- One rocking key on top of a household robot works two switches: power at one end, home at the other.
- Heights are measured down from the robot's top face, lengths from the key's centre.
- A bezel surrounds it, with an oval opening 15.8 × 41.8 mm that stands 0.1 mm above the top face. The deck below has an oval opening 16 × 42 mm.
- Two channels in the deck can carry a pivot across the short axis. They are 2.8 mm wide, run from 3.0 to 5.7 mm down, and end 11.5 mm either side of centre. They are open above until the bezel, which goes on after the key, closes them.
- The switch buttons lie on the long axis, 13 mm either side of centre, with their tops 6.2 mm down. Each needs 1.6 N and moves 0.25 mm.
- Pressing one end must not work the other switch. The switches push the key back.
- Indoor use by finger; visible, white. 30,000 a year.

The key must tilt far enough to work one switch, yet rest on neither. I mould it in ABS, which gives a good visible face, with its pivots in the same shot.

- The oval is 15.3 × 41.3 mm, which leaves about 0.25 mm or more all round. At full tilt the top edge moves 0.19 mm sideways, so it stays clear of the bezel.
- Two trunnions of 2.6 mm lie in the channels. They end 0.8 mm short, so the gate can sit on one end without its stub rubbing.
- Two stems stand over the buttons with a gap of 0.3 mm. Gap and switch travel make 0.55 mm at 13 mm from the pivot, a tilt of 2.4°.
- The underside is hollow, with walls of about 1.4 mm and a top of 1.8 mm, to avoid sink marks. Round stems would spoil this: solid and 2.6 mm thick under the 1.8 mm top, they would leave two sink marks on the visible face. So each stem is a blade 1 mm thick, little over half the top, and 2.6 mm wide, set across the key.
- The top stands 0.2 mm proud, with its edge rounded by 0.6 mm, so a finger finds it.

CAD program (build123d, mm):

```python
"""Key. Heights run up from the floor, with the robot's top face at 79. The key's centre is at x = y = 0, and its long axis lies along y."""

import math
from build123d import *

DRAFT = 0.6
PLAY = 0.25
DISC_Z = 79
KEY_L = 44
KEY_W = 18
BEZEL_W = 1.1
KEY_PIVOT_Z = 74.7
TRUNNION_D = 2.6
TRUNNION_X = 10.7
KEY_STEM_Y = 13
KEY_GAP = 0.3
KEY_BOARD_Z = 67.3
KEY_BOARD_T = 1.2
CUT = Mode.SUBTRACT
SIDE = Plane.YZ


def upward(face):
    return face if face.normal_at().Z > 0 else -face


def outline(points, radius=0.0):
    """A polygon with rounded corners; a third number in a point is that corner's own radius."""
    corners = []
    for k, point in enumerate(points):
        here, r = Vector(*point[:2]), point[2] if len(point) > 2 else radius
        back, on = ((Vector(*points[(k + n) % len(points)][:2]) - here).normalized() for n in (-1, 1))
        half = math.radians(back.get_angle(on)) / 2
        reach = r / math.tan(half)
        corners.append((here + back * reach, here + (back + on).normalized() * (r / math.sin(half) - r), here + on * reach))
    edges = []
    for (a, b, c), following in zip(corners, corners[1:] + corners[:1]):
        if (a - c).length > 1e-6:
            edges.append(Edge.make_three_point_arc(a, b, c))
        if (following[0] - c).length > 1e-6:
            edges.append(Edge.make_line(c, following[0]))
    return upward(Face(Wire(edges)))


def rect(x0, x1, y0, y1, radius=0.0):
    return outline([(x0, y0), (x1, y0), (x1, y1), (x0, y1)], radius)


def patch(at, length, width, radius=0.0):
    return rect(at[0] - length / 2, at[0] + length / 2, at[1] - width / 2, at[1] + width / 2, radius)


def oval(at, length, width):
    return patch(at, length, width, min(length, width) / 2)


def tapered(face, z0, z1, draft=DRAFT, on=Plane.XY):
    """The sketch raised from z0 to z1 of a plane, narrowing toward z1 by its draft."""
    with BuildPart() as block:
        extrude(face, abs(z1 - z0), dir=(0, 0, 1), taper=draft, clean=False)
    solid = block.part.solid()
    return on.offset(z0).location * (solid if z1 > z0 else solid.mirror(Plane.XY))


def pad(faces, z0, z1, draft=DRAFT, on=Plane.XY, mode=Mode.ADD):
    add([tapered(f, z0, z1, draft, on) for f in (faces if isinstance(faces, list) else [faces])], mode=mode)


def pocket(faces, z0, z1, draft=DRAFT, on=Plane.XY):
    pad(faces, z0, z1, draft, on, CUT)


def peg(at, d, z0, z1, draft=DRAFT, on=Plane.XY):
    plane, high = Plane(on.from_local_coords((*at[:2], z0)), on.x_dir, on.z_dir * math.copysign(1, z1 - z0)), abs(z1 - z0)
    return Solid.make_cone(d / 2, d / 2 - high * math.tan(math.radians(draft)), high, plane) if draft else Solid.make_cylinder(d / 2, high, plane)


def bosses(places, d, z0, z1, draft=DRAFT, on=Plane.XY):
    add([peg(at, d, z0, z1, draft, on) for at in places])


wide, long = KEY_W - 2 * (BEZEL_W + PLAY), KEY_L - 2 * (BEZEL_W + PLAY)
with BuildPart() as key:
    pad(oval((0, 0), wide, long), KEY_PIVOT_Z, DISC_Z + 0.2, 1)
    fillet(key.edges().group_by(Axis.Z)[-1], 0.6)
    bosses([(0, KEY_PIVOT_Z)], TRUNNION_D, -TRUNNION_X, TRUNNION_X, 0, SIDE)  # trunnions: they end 0.8 short of their seats, which leaves room for the gate's vestige
    pocket(oval((0, 0), wide - 2.8, long - 2.8), KEY_PIVOT_Z - 1.5, DISC_Z - 1.6, 1)
    pad([patch((0, s * KEY_STEM_Y), 2.6, 1) for s in (1, -1)], DISC_Z - 1.6, KEY_BOARD_Z + KEY_BOARD_T + 4.3 + KEY_GAP)  # stems: thin blades, so that the top doesn't sink over them

result = key.part
```
